If a robot's base axis overruns, a nose on the turning part hits this piece, which stands in the fixed base. It must save the arm by giving way.

- Socket: a vertical hole 34 mm across and 60 mm deep, 171 mm from the turning axis. A radial M6 set screw enters 25 mm above its bottom.
- Nose: 18 mm thick with an 8 mm pad on each side, at 171 mm radius. The pads pass 96 to 116 mm above the socket's mouth; the turning part's underside passes at 123 mm. With the nose opposite the socket, the space above the mouth is open for 200 mm.
- First touch at 171° either way from the position opposite.
- Carry the drive's 1,225 N m peak without collapsing.
- In a crash, take about 480 J with the force below roughly 20 kN.
- Replaceable on site with hand tools; 300 a year plus spares.

The piece has to be strong enough for the drive and weak enough for the arm, so a bending steel pin suits it. The drive pushes with 1,225 / 0.171 = 7.2 kN, about 99 mm above the pin's root. S235 bar of this thickness yields at 225 MPa, so a 27 mm root forms a full hinge at 225 × 27³ / 6 / 99 = 7.5 kN. Its skin yields from about 4.4 kN, so the drive's peak may leave a slight set, but the pin does not collapse.

Above the root the pin tapers to 19.5 mm, so that bending spreads over its length and does not gather in one place. The 19.5 mm head also sets the contact angle: 171 × sin 9° - 9 - 8 = 9.75 mm radius.

It is turned from normalised bar; bright drawn bar would be too hard to bend. The 33.8 mm shank slides into the socket, and a groove takes the set screw, so a bent pin can be drawn and replaced. The crash energy is still to be proved by bending pins on a press.

CAD program (FreeCAD, mm):

```python
"""Stop pin. Turned from normalised bar of 360 to 440 MPa; bright drawn bar is too hard to bend.
It stands upright: z = 0 is the socket's bottom, z = 60 its mouth."""

import math
import FreeCAD as App
import Part
from FreeCAD import Vector

J1_RANGE = (-170, 170)
J1_OVERRUN = 1
STOP_R = 171
STOP_NOSE = 18
STOP_REACH = 27
STOP_ROOT = 7
STOP_PAD = (48, STOP_REACH - STOP_ROOT, 8)
BUTTRESS_TOP = 75
PIN_HOLE_D = 34
PIN_HOLE = 60
PIN_PLAY = 0.2
PIN_ROOT_D, PIN_SHOULDER, PIN_HEAD = 27, 7, 24
PIN_HEAD_D = round(2 * (STOP_R * math.sin(math.radians(J1_RANGE[1] + J1_OVERRUN)) - STOP_PAD[2]) - STOP_NOSE, 1)
PIN_GROOVE_D = 31
PIN_GROOVE = 8
PIN_GROOVE_AT = 25
BELL_HEIGHT = 192


def turn(profile):
    """Revolves a profile of (r, z) about the z axis."""
    points = [Vector(r, 0, z) for r, z in profile]
    face = Part.Face(Part.makePolygon(points + points[:1]))
    return face.revolve(Vector(0, 0, 0), Vector(0, 0, 1), 360)


def outside_groove(d, z0, z1):
    return turn([(d / 2, z0), (d / 2 + 3, z0), (d / 2 + 3, z1), (d / 2, z1)])


PIN_SHANK_D, PIN_LENGTH = PIN_HOLE_D - PIN_PLAY, PIN_HOLE + BELL_HEIGHT - BUTTRESS_TOP
PIN_PROFILE = [
    (0, 0),
    (PIN_SHANK_D / 2 - 1, 0),
    (PIN_SHANK_D / 2, 1),
    (PIN_SHANK_D / 2, PIN_HOLE),
    (PIN_ROOT_D / 2, PIN_HOLE + PIN_SHOULDER),
    (PIN_HEAD_D / 2, PIN_LENGTH - PIN_HEAD),
    (PIN_HEAD_D / 2, PIN_LENGTH - 1),
    (PIN_HEAD_D / 2 - 1, PIN_LENGTH),
    (0, PIN_LENGTH),
]

pin = turn(PIN_PROFILE)
pin = pin.cut(outside_groove(PIN_GROOVE_D, PIN_GROOVE_AT - PIN_GROOVE / 2, PIN_GROOVE_AT + PIN_GROOVE / 2))

result = pin
Part.show(result)
```
